- Pushes two stacked modules out of their ports when their latches are released, each on its own.
- Datum: x forward from the connector's front face, y from the column's centre, z from mid-height.
- A latched module's flat end stands at x 0.6 and may be pushed in until it presses the spring flat on the face, which is its stop. Force when latched: 11.5 to 22 N.
- Two connector noses, 11.0 wide and 4.4 high, centred at z ±6.15, pass through the spring. Roof and floor are at z ±12.35, side walls at y ±7.0.
- The face gives support out to y ±6.77 from z ±9.53 outwards.
- Wall tabs at z -8.4 and -5.4, 0.25 thick, reach in to y ±6.25; the spring must pass them when the connector slides in from behind.
- At z ±3.3 a plate edge stands 0.55 off the face beyond y ±5.35 and can stop the spring from falling forward.
- 100 matings, -40 to +85 C. 800,000 a year, four in each cage.

Between nose and roof there is a strip 4.0 high, and a latched module leaves only 0.6 of depth. A shallow bow across the port suits this: 3.8 wide, 0.27 thick, span 13.2, in hard stainless strip 301. Free, it stands 1.23 off the face, so a latched module presses it 0.63. At 48 x 190,000 x 0.00623 / 13.2³ = 24.7 N/mm that is 15.6 N. The force follows the cube of thickness: a strip of 0.25 would give only 12 N, and a tight tolerance would not save it, as 0.005 less thickness or 0.03 less free height would already bring the force below 11.5 N. At 0.27, 0.01 less thickness and 0.05 less free height together still leave 12.8 N. Pressed flat, the bow is strained 0.61%, or 1,160 MPa, so the strip must have a yield strength of at least 1,200 MPa.

The inside radius of 22 limits the strain to 0.61% when the bow lies flat on the face, and it can bend no further.

Two rails, 0.5 wide, tie both bows into one frame that slips over the noses and is caught by the plate edges. Their fronts stand at x 0.53, just clear of those edges. They end at y ±6.05 and pass the wall tabs by 0.2. One progressive die cuts the frame and curves both bows in the same stroke.

The part in CadQuery (millimetres):

```python
"""Kick-out spring. Two bows, one beyond each nose, whose feet stand on the housing's face and are tied by two rails"""

from math import cos, radians, sin, tan
import cadquery as cq

T = 0.25  # sheet
HEIGHT = 25.2
PORT_H = 8.95
MID = HEIGHT / 2
BELLY = MID - T - PORT_H  # from mid-height to the belly side of a port
GUIDES = [(7.3, 7.2), (12.5, 4.2)]
NOSE_W = 11.0
NOSE_H = 4.4
CARD = BELLY + 2.75  # from mid-height to a slot's middle, which is level with the card of a module that rests on its separator plate
SPRING_T, BOW_SPAN, BOW_ANGLE = 0.27, 13.2, 14
BOW_R = 22  # it rolls flat onto the housing's face, which is the module's stop, so its strain never passes 0.61%
BOW_IN, BOW_OUT = CARD + NOSE_H / 2 + 0.05, MID - T - 0.15
RAIL_Y, RAIL_W, FOOT_IN = NOSE_W / 2 + 0.05, 0.5, MID - GUIDES[1][1] + 0.3  # rails and feet pass the guide tabs by 0.2

half, slope = BOW_SPAN / 2, radians(BOW_ANGLE)
foot = SPRING_T / 2 * cos(slope)
end = SPRING_T / 2 * sin(slope)  # the feet's ends are square to the sheet
outer_r = BOW_R + SPRING_T
centre = foot + half * tan(slope) - (BOW_R + SPRING_T / 2) / cos(slope)  # of the bow's two arcs, on the x axis

bow = (
    cq.Workplane("XY")
    .moveTo(0, -half + end)
    .lineTo(2 * foot, -half - end)
    .lineTo(centre + outer_r * cos(slope), -outer_r * sin(slope))
    .threePointArc((centre + outer_r, 0), (centre + outer_r * cos(slope), outer_r * sin(slope)))
    .lineTo(2 * foot, half + end)
    .lineTo(0, half - end)
    .lineTo(centre + BOW_R * cos(slope), BOW_R * sin(slope))
    .threePointArc((centre + BOW_R, 0), (centre + BOW_R * cos(slope), -BOW_R * sin(slope)))
    .close()
    .extrude(BOW_OUT, both=True)
)

window = cq.Workplane("YZ").rect(2 * RAIL_Y, 2 * BOW_IN).extrude(half).edges("|X").fillet(0.15)
sides = (
    cq.Workplane("YZ")
    .rarray(2 * (RAIL_Y + RAIL_W + 1), 1, 2, 1)
    .rect(2, 2 * FOOT_IN)
    .extrude(half)
    .edges("|X")
    .fillet(0.25)
)

result = bow.cut(window).cut(sides)
```
